The ring finger of a prosthetic hand is a stock silicone glove, 1.8 mm thick, over a bendable steel wire. Something must fill the glove round the wire, so that the finger looks and feels solid from its middle to its end. The wire is 2.5 mm thick. It bends by 28° at a radius of 20 and then runs straight for its last 14 mm; a fitter may reset the bend. From the start of that straight the glove's finger goes on for some 33 mm. Its inside narrows from about 14 to 10 mm across, and its curved shape is known from a scan. Loads are light, since this finger only follows the others. One is needed a year, for dry indoor use.

The outside is a free-form copy of the glove's inside, and only one is wanted, so it is sintered in PA12 straight from the scanned shape. I set it back 0.3 mm from the silicone so that the glove can be pulled over it.

The filler starts 8 mm before the wire's straight end and runs to the fingertip, about 40 mm. A 2.6 mm hole, 14.5 deep, takes the whole straight leg, which is bonded in. Sintering can leave so narrow a hole a few tenths tight and packed with powder, so it is cleared with a 2.6 mm drill, through the open end, before the wire goes in.

Over the first 8 mm the wire is still bending and has moved aside by 8² / (2 × 20) = 1.6 mm. The hole therefore opens there to a cone, 4.5 widening to 5.5 mm, set 0.8 mm toward the bend. The wire stays free in it, and the fitter can still reset the finger. Past the wire's end the tip is solid.

CAD program (build123d, mm):

```python
"""Ring finger tip, drawn where it sits in the hand: x runs from the hand's heel toward the fingers, y toward the little finger, z toward the back of the hand.
The wire's straight end starts at (105.5, 9, -18) and slopes 68 degrees down from x."""

import functools
import math
from collections import Counter, defaultdict
from build123d import *

HAND_DROP = 6
SUNK_HEAD = 2.24
PRINT_GAP = 0.3
DRILL_POINT = 0.3
GLOVE_WALL = 1.8
CUFF_R = 28
PALM = [*[(x, -CUFF_R, CUFF_R, HAND_DROP - CUFF_R, HAND_DROP + CUFF_R, 2) for x in (-66, -50, -24)],
        (-8, -32, 28, -23, 35, 2.3), (12, -34, 32, -26, 33, 2.8), (34, -35, 35, -28, 31, 3.2), (56, -40, 36, -29, 30, 3.4)]
PALM_PAD, FINGER_WEBS = (3, -27), (8, 1.2)
FINGERS = [[(68, 30, 14, 11), (78, 29, 1, 9), (85, 28, -3, 8.5), (91, 27, -9, 8.5), (96, 26, -16, 8), (100, 25, -24, 7.5), (103, 23, -32, 7), (105, 22, -42, 6)],
           [(73, 10, 16, 12), (85, 10, 2, 10), (93, 10, -4, 9.5), (102, 10, -11, 9.5), (108, 9.5, -20, 9), (113, 9, -30, 8.5), (116, 9, -40, 8), (118, 9, -52, 7)],
           [(75, -11, 17, 12), (87, -11, 1, 10.5), (96, -11, -6, 10), (107, -11, -14, 10), (116, -11, -24, 9.5), (121, -10.5, -36, 9), (122, -10, -49, 8.5), (122, -9, -62, 7.5)],
           [(73, -34, 15, 12), (87, -32, 0, 10.5), (96, -31, -6, 10), (107, -31, -14, 10), (116, -32, -24, 9.5), (121, -32, -36, 9), (122, -31, -49, 8.5), (122, -29, -61, 7.5)]]
THUMB = [(40, -16, -37, 15), (54, -16, -49, 12), (68, -16, -56, 11), (83, -16, -61, 11), (97, -17, -65, 10), (109, -18, -67, 8.5)]
FINGER_STRIPS = [(17.8, 45), (0, 17.8), (-21, -0.8), (-45, -21.8)]  # each finger's share of the hand's width
FINGER_WIRES, WIRE_D, WIRE_LEGS, WIRE_BEND = [(83, 9, 4), (74, 25.5, 5)], 2.5, (22, 14), (40, 28, 20)  # slope, bend, radius
CUT = Mode.SUBTRACT
SIDE = Plane.XZ  # sketches in x and z; its heights count toward -y


def polar(r, angle, centre=(0, 0)):
    return centre[0] + r * math.cos(math.radians(angle)), centre[1] + r * math.sin(math.radians(angle))


def spaced(count, start=0):
    return [start + 360 * k / count for k in range(count)]


def chained(arcs):
    """The face inside a row of corners and three-point arcs, joined by straight lines."""
    edges = []
    for arc, following in zip(arcs, arcs[1:] + arcs[:1]):
        if len(arc) == 3:
            edges.append(Edge.make_three_point_arc(*arc))
        if (following[0] - arc[-1]).length > 1e-6:
            edges.append(Edge.make_line(arc[-1], following[0]))
    return Face(Wire(edges))


def outline(*corners):
    """A sketch through corners (x, y), or (x, y, radius) where they are rounded."""
    arcs = []
    for k, corner in enumerate(corners):
        p = Vector(corner[:2])
        u, v = ((Vector(corners[i % len(corners)][:2]) - p).normalized() for i in (k - 1, k + 1))
        if len(corner) == 2:
            arcs.append([p])
            continue
        r, half = corner[2], math.acos(u.dot(v)) / 2
        arcs.append([p + u * (r / math.tan(half)), p + (u + v).normalized() * (r / math.sin(half) - r), p + v * (r / math.tan(half))])
    return chained(arcs)


def oblong(x0, x1, y0, y1, r=0):
    return outline(*[(*p, r) if r else p for p in ((x0, y0), (x1, y0), (x1, y1), (x0, y1))])


def slab(sketch, low, high, plane=Plane.XY, mode=Mode.ADD):
    """Extrudes a sketch between two heights above a plane."""
    extrude(plane.offset(low) * sketch, high - low, dir=plane.z_dir, mode=mode)


def hollowed(places, section):
    tool = Solid.revolve(Face(Wire.make_polygon([(d / 2, 0, z) for d, z in section])), 360, Axis.Z)
    add([place * tool for place in places], mode=CUT)


def drilled(places, d, depth, point=False, sunk=0, above=0):
    """Holes into a face; sunk: the size of the ISO 10642 screw whose head they take."""
    head = SUNK_HEAD * sunk
    mouth = [(0, above), (head + 2 * above, above), (d, (d - head) / 2)] if sunk else [(0, above), (d, above)]
    hollowed(places, [*mouth, (d, -depth), (0, -depth - DRILL_POINT * d * point)])


def caged(rings, ends=(True, True)):
    """The four-sided faces between rings of control points, and across the end rings."""
    n = len(rings[0])
    quads = [(a[k], a[(k + 1) % n], b[(k + 1) % n], b[k]) for a, b in zip(rings, rings[1:]) for k in range(n)]
    for shut, ring in zip(ends, (rings[0][::-1], rings[-1])):
        quads += [(ring[k], ring[k + 1], ring[-k - 2], ring[-k - 1]) for k in range((n // 2 - 1) * shut)]
    return quads


def smooth(quads):
    """The solid that a closed cage rounds to: a loft that may branch, one bicubic patch to a face."""
    corners = [q[k:] + q[:k] for q in quads for k in range(4)]
    meet, inner, edge, point = Counter(c[0] for c in corners), {}, defaultdict(Vector), defaultdict(Vector)
    for a, b, c, d in corners:
        inner[a, b] = p = (Vector(a) * meet[a] + (Vector(b) + Vector(d)) * 2 + Vector(c)) / (meet[a] + 5)
        edge[a, b] += p / 2
        edge[a, d] += p / 2
        point[a] += p / meet[a]
    return Solid(Shell([Face.make_bezier_surface([[point[a], edge[a, d], edge[d, a], point[d]], [edge[a, b], inner[a, b], inner[d, a], edge[d, c]],
                                                  [edge[b, a], inner[b, c], inner[c, d], edge[c, d]], [point[b], edge[b, c], edge[c, b], point[c]]]) for a, b, c, d in quads]))


def grown(quads, by, even=0):
    """The cage of the skin that lies so far outside this one's (inside, if negative). even: at 1, small faces count as much as large ones."""
    corners = [q[k:] + q[:k] for q in quads for k in range(4)]
    meet, normal, mean = Counter(c[0] for c in corners), defaultdict(Vector), defaultdict(Vector)
    for a, b, c, d in corners:
        area = (Vector(b) - Vector(a)).cross(Vector(d) - Vector(a))
        normal[a] += area / area.length ** even
    normal = {a: n.normalized() for a, n in normal.items()}
    for a, b, c, d in corners:
        mean[a] += (normal[a] * meet[a] + (normal[b] + normal[d]) * 2 + normal[c]) / (meet[a] + 5) / meet[a]
    moved = {a: tuple(Vector(a) + n * (by / n.dot(mean[a]))) for a, n in normal.items()}
    return [tuple(moved[a] for a in q) for q in quads]


def oval(x, y0, y1, z0, z1, n, count=16):
    """Control points of a section across x. n: 2 an ellipse, 3 full, 6 nearly square."""
    def full(v):
        return math.copysign(abs(v) ** (2 / n), v) * 3 / (2 + math.cos(2 * math.pi / count))
    return [(x, (y0 + y1) / 2 + (y1 - y0) / 2 * full(c), (z0 + z1) / 2 + (z1 - z0) / 2 * full(s)) for c, s in (polar(1, a) for a in spaced(count, 180 / count))]


def hoops(rows, count):
    """Control points of round sections (x, y, z, radius) along a digit."""
    rings = []
    for k, (x, y, z, r) in enumerate(rows):
        a, b = rows[max(k - 1, 0)], rows[min(k + 1, len(rows) - 1)]
        up, r = Vector(a[2] - b[2], 0, b[0] - a[0]).normalized(), r * 3 / (2 + math.cos(2 * math.pi / count))
        rings.append([tuple(Vector(x, y + c, z) + up * s) for c, s in (polar(r, t) for t in spaced(count, 180 / count))])
    return rings


@functools.cache
def hand(out=0):
    """The gloved hand: the palm's sections run into four fingers, and the thumb grows from its underside."""
    fingers = [hoops(rows, 4) for rows in FINGERS]
    for k, gap in enumerate(FINGER_WEBS):
        for a, b in zip(fingers, fingers[1:]):
            middle = (a[k][1][1] + b[k][0][1]) / 2
            for ring, i, way in ((a[k], 1, 1), (a[k], 2, 1), (b[k], 0, -1), (b[k], 3, -1)):
                ring[i] = (ring[i][0], middle + way * gap / 2, ring[i][2])
    rings = [oval(*row) for row in PALM] + [[p for f in fingers for p in f[k][:2]] + [p for f in fingers[::-1] for p in f[k][2:]] for k in (0, 1)]
    rings[-2][8:] = [(x + PALM_PAD[0], y, z + PALM_PAD[1]) for x, y, z in rings[-2][8:]]
    root = [rings[i][j] for i, j in ((6, 12), (6, 11), (6, 10), (6, 9), (5, 9), (4, 9), (4, 10), (4, 11), (4, 12), (5, 12))]
    quads = [q for q in caged(rings) if set(q) not in [set(f[1]) for f in fingers] and not set(q) & set(rings[5][10:12])]
    for digit in [f[1:] for f in fingers] + [[root] + hoops(THUMB, len(root))]:
        quads += caged(digit, (False, True))
    return smooth(grown(quads, out))


ALONG = Location(Plane.YZ)
FLIP = Rot(180, 0, 0)


def wire_places():
    return [Pos(at) * Rot(0, WIRE_BEND[0], 0) for at in FINGER_WIRES]


def inside_glove():
    add(hand(-GLOVE_WALL - PRINT_GAP), mode=Mode.INTERSECT)


def wire_end(k):
    """Where the last leg of a finger's wire begins, with its z along that leg."""
    _, bend, r = WIRE_BEND
    x, z = polar(r, 90 - bend, (WIRE_LEGS[0], -r))
    return wire_places()[1 - k] * Pos(x, 0, z) * Rot(0, bend, 0) * ALONG


k = 1

with BuildPart() as tip:  # fills the glove's finger round its wire
    slab(oblong(80, 130, -60, 0), -FINGER_STRIPS[k][1], -FINGER_STRIPS[k][0], SIDE)
    split(bisect_by=Plane(wire_end(k)).offset(-8))
    inside_glove()
    drilled([wire_end(k) * FLIP], WIRE_D + 0.1, WIRE_LEGS[1] + 0.5)
    hollowed([wire_end(k) * Pos(0, -0.8, 0) * FLIP], [(0, 0), (WIRE_D + 2, 0), (WIRE_D + 3, 8), (0, 8)])

result = tip.part
```
